Small sleeves and caps lie loose on an aluminium worktop, and low borders keep them together as a tray. This one is the tray's front border, nearest the operator, whose wrist rests on it all shift.

Measure from the middle of the table's front edge, x to the right and y to the rear. The next border on the right has its front left corner at x −159, y 4, rounded to 4 mm, and from there its side slants away to x −77 at y 200. The one behind starts at y 25; its outer side is at x −287. The sleeves have a 5 mm bore. The worktop has two M4 threads, 6.35 mm deep, at x −274 and −171, both at y 14. Nothing may stand up that a sleeve or a sleeve cuff could catch on. The workshop is dry. Quantity: two a year.

A wrist on the edge all day asks for something smooth that isn't cold and won't mark the parts: white acetal, milled from plate in one set-up.

The bar is 127 mm long, 20 wide and 15 high. It runs from x −287, in line with the border behind, to x −160, and stops 1 mm short of that border, so that none has to be fitted. The gap to the slanting border on the right is a wedge: 3 mm at its narrowest, near the front, and almost 8 mm where this bar's rear corner begins to round. A sleeve can roll into it but, at over 5 mm across, doesn't slip out at the front. The upright corners have a 4 mm radius and the top edges a 2 mm bevel, because this is where the wrist lies.

Two M4 × 10 cap screws hold it. Their counterbores are 10.4 mm deep, so the heads sit well under the top and 4.6 mm of acetal stays beneath them. The screws then reach 5.4 mm into the worktop and don't come through.

The model, in build123d:

```python
"""Left front rail."""

import math
from collections import namedtuple
from functools import cache
from typing import NamedTuple
from build123d import *

UP = (0, 0, 1)
PITCH = {3: 0.5, 4: 0.7, 5: 0.8, 6: 1, 8: 1.25, 10: 1.5, 12: 1.75}  # ISO 261
CLEARANCE = {3: 3.4, 4: 4.5, 5: 5.5, 6: 6.6, 8: 9}  # ISO 273
COUNTERBORE = {3: 6.5, 4: 8, 5: 10, 6: 11, 8: 15}  # DIN 974
FLAT_HEAD = 2.24  # ISO 10642: head over shank
DIAMOND_PINS = {6: (8, 9, 8), 8: (10, 10, 10)}  # for each hole: the shank's diameter and length, and the head's length


class Screws(NamedTuple):
    """A set of like screws or dowels. The points lie where the two pieces meet, out is the way to the heads, and grip is the length under a head."""

    head: str
    m: float
    length: float
    grip: float
    frame: Location
    points: list
    out: tuple
    diamond: bool = False  # the last of these dowels is a diamond pin

    @property
    def piece(self):
        return f"Dowel {self.m}x{self.length}" if self.head == "dowel" else f"{self.head.title()} screw M{self.m}x{self.length}"

    def seen_from(self, frame):
        """The points and the way out, in another frame."""
        change = frame.inverse() * self.frame
        return [point(change, p) for p in self.points], direction(change, self.out)


def point(frame, p):
    return (frame * Pos(*p)).position


def direction(frame, way):
    return point(frame, way) - frame.position


def facing(origin, normal, x_dir=None):
    """A place whose z axis is the normal."""
    return Plane(origin=origin, x_dir=x_dir, z_dir=normal).location


def pair(half):
    return (-half, half)


def span(sizes):
    return sizes[1] - sizes[0]


def middle(sizes):
    return (sizes[0] + sizes[1]) / 2


WIDTH, DEPTH, HEIGHT = 1100, 650, 800
TABLE = Pos(Z=HEIGHT)  # on the worktop
TUBE = 35
TUBE_WALL = 3
SLEEVE_HOLE = 14.5
Rail = namedtuple("Rail", "outline high nose screws nose_screws", defaults=((),))  # nose: where the lower end begins
TRAY_H, NOSE_H, TRAY_EDGE, TRAY_R, TRAY_GRIP = 15, 9, 2, 4, 4.6
TRAY_RAILS = {
    "left front": Rail([(-287, 4), (-160, 4), (-160, 24), (-287, 24)], TRAY_H, None, [(-274, 14), (-171, 14)]),
    "left inner": Rail([(-159, 4), (-136, 4), (-55, 192), (-77, 200)], TRAY_H, 125, [(-137, 28)], [(-81, 162)]),
    "left outer": Rail([(-287, 25), (-266, 25), (-266, 120), (-128, 154), (-90, 202), (-108, 214), (-176, 202), (-252, 156), (-287, 146)], TRAY_H, -128, [(-276.5, 44), (-237, 146)], [(-109, 197), (-121, 175)]),
    "right front": Rail([(143, 3), (291, 3), (291, 23), (143, 23)], TRAY_H, None, [(155, 13), (278, 13)]),
    "right inner": Rail([(118, 4), (142, 4), (58, 198), (36, 190)], TRAY_H, 118, [(120, 28)], [(59, 166)]),
    "right outer": Rail([(266, 24), (289, 24), (289, 52), (186, 172), (104, 210), (66, 196), (84, 152), (168, 146), (262, 42)], TRAY_H, 108, [(274, 50), (170, 162), (123, 190)], [(85, 190), (94, 169)]),
    "guide": Rail([(117, 238), (127, 229), (153, 255), (213, 195), (223, 205), (153, 275)], NOSE_H, None, [(131, 242.5), (208, 210)]),
}
TRAY_SCREWS = {name: Screws("cap", 4, 10, TRAY_GRIP, TABLE, [(x, y, 0) for x, y in (*rail.screws, *rail.nose_screws)], UP) for name, rail in TRAY_RAILS.items()}
Cut = namedtuple("Cut", "how d depth")  # how: drill, flat, sink, tap, ream or bore; depth from the mouth
Drilling = namedtuple("Drilling", "cuts through lead pitch", defaults=(False, 0, None))


def plain(d, depth):
    return Drilling((Cut("drill", d, depth),), True)


def tapped(m, depth, through=False, pitch=None):
    pitch = pitch or PITCH[m]
    core = round(m - pitch + 0.01, 1)
    return Drilling((Cut("tap", m, depth), Cut("drill", core, depth if through else round(depth + 3 * pitch, 1))), through, 0, pitch)


def reamed(d, depth, through=False):
    return Drilling((Cut("ream", d, depth), Cut("drill", d - (0.5 if d > 13 else 0.2 if through else 0.1), depth if through else depth + 1)), through, 0.3)


@cache
def hole_shape(drilling):
    first = drilling.cuts[0]
    outline, reached = [(0, 0), (first.d / 2 + drilling.lead, 0)], drilling.lead
    for cut in drilling.cuts:
        if cut.how == "sink":
            reached = cut.depth
        elif cut.depth > reached:
            outline += [(cut.d / 2, -reached), (cut.d / 2, -cut.depth)]
            reached = cut.depth
    with BuildPart() as hole:
        turned(list(dict.fromkeys(outline + [(0, -reached)])))
    return hole.part


class HoleTable:
    """Puts the holes into a piece that stands in the given frame, and lists them as its drawing does."""

    def __init__(self, builder, frame=Location()):
        self.builder, self.frame, self.blank, self.rows = builder, frame, builder.part, []

    def add(self, drilling, mouths, normal):
        shape = hole_shape(drilling)
        with Locations(*(facing(mouth, normal) for mouth in mouths)):
            add(shape, mode=Mode.SUBTRACT)
        self.rows += [(drilling, Vector(mouth), Vector(normal)) for mouth in mouths]

    def clear(self, screws, t, only=slice(None)):
        """The holes that these screws pass, in a wall t thick."""
        points, out = screws.seen_from(self.frame)
        shank = Cut("drill", CLEARANCE[screws.m], t)
        if screws.head == "dowel":
            drilling = reamed(screws.m, t, True)
        elif screws.head == "flat":
            head = round(FLAT_HEAD * screws.m + 0.1, 1)
            drilling = Drilling((Cut("sink", head, (head - shank.d) / 2), shank), True)
        elif screws.grip < t - 0.01:
            drilling = Drilling((Cut("flat", COUNTERBORE[screws.m], round(t - screws.grip, 2)), shank), True)
        else:
            drilling = Drilling((shank,), True)
        self.add(drilling, [p + out * t for p in points[only]], out)

    def tap(self, screws, t=None, only=slice(None)):
        """The holes that hold these screws or dowels: blind, or through a wall t thick."""
        points, out = screws.seen_from(self.frame)
        inside = screws.length - screws.grip
        if screws.diamond:
            d, shank, _ = DIAMOND_PINS[screws.m]
            self.add(Drilling((Cut("ream", d, shank), Cut("drill", d - 0.2, shank + 1)), lead=0.3), [points.pop()], out)
        if not points:
            return
        if screws.head == "dowel":
            drilling = reamed(screws.m, t or inside + 1, bool(t))
        else:
            drilling = tapped(screws.m, t or math.ceil(inside + 1.5 * PITCH[screws.m]), bool(t))
        self.add(drilling, points[only], out)

    def sleeve(self, bolts, only=slice(None)):
        """Through a tube: wide in the near wall for the sleeve, and to the bolt's size in the far one."""
        points, out = bolts.seen_from(self.frame)
        self.add(Drilling((Cut("drill", SLEEVE_HOLE, TUBE_WALL), Cut("drill", CLEARANCE[bolts.m], TUBE)), True), [p + out * TUBE for p in points[only]], out)

    def behind(self, bolts, t, d=None):
        """The holes of the piece that lies between the joint and the nuts."""
        points, out = bolts.seen_from(self.frame)
        self.add(plain(d or CLEARANCE[bolts.m], t), points, out)

    def set_screws(self, screws, wall, into_bore=True):
        """Tapped holes through a wall, and a little way on into the bore that they meet."""
        points, out = screws.seen_from(self.frame)
        self.add(tapped(screws.m, wall + 2.2) if into_bore else tapped(screws.m, wall, True), [p + out * wall for p in points], out)

    def finished(self, **notes):
        part = self.builder.part
        vars(part).update(blank=self.blank, holes=self.rows, **notes)
        return part


def block(x, y, z, mode=Mode.ADD):
    with Locations((middle(x), middle(y), middle(z))):
        Box(abs(span(x)), abs(span(y)), abs(span(z)), mode=mode)


def prism(outline, z, radius=0, plane=Plane.XY, mode=Mode.ADD):
    with BuildSketch(plane.offset(z[0])) as sketch:
        Polygon(*outline, align=None)
        if radius:
            fillet(sketch.vertices(), radius)
    extrude(sketch.sketch, span(z), dir=plane.z_dir, mode=mode)


def turned(outline, mode=Mode.ADD):
    """Revolves an outline of (radius, z) about z."""
    with BuildSketch(Plane.XZ) as sketch:
        Polygon(*outline, align=None)
    revolve(sketch.sketch, Axis.Z, mode=mode)


def tray_rail(name):
    """A white rail with bevelled edges. Some of the tray's rails step down to a lower nose at one end; the left front one doesn't."""
    rail, far = TRAY_RAILS[name], pair(WIDTH / 2)
    with BuildPart() as bar:
        prism(rail.outline, (0, rail.high), TRAY_R)
        chamfer(bar.edges().group_by(Axis.Z)[-1], TRAY_EDGE)
        if rail.nose and name.endswith("inner"):
            block(far, (rail.nose, DEPTH), (NOSE_H, rail.high), Mode.SUBTRACT)
        elif rail.nose:
            block((rail.nose, 0), (0, DEPTH), (NOSE_H, rail.high), Mode.SUBTRACT)
        holes = HoleTable(bar, TABLE)
        holes.clear(TRAY_SCREWS[name], rail.high, only=slice(len(rail.screws)))
        if rail.nose:
            holes.clear(TRAY_SCREWS[name], NOSE_H, only=slice(len(rail.screws), None))
    return holes.finished()


@cache
def make_left_front_rail():
    return tray_rail("left front")


result = make_left_front_rail()
```
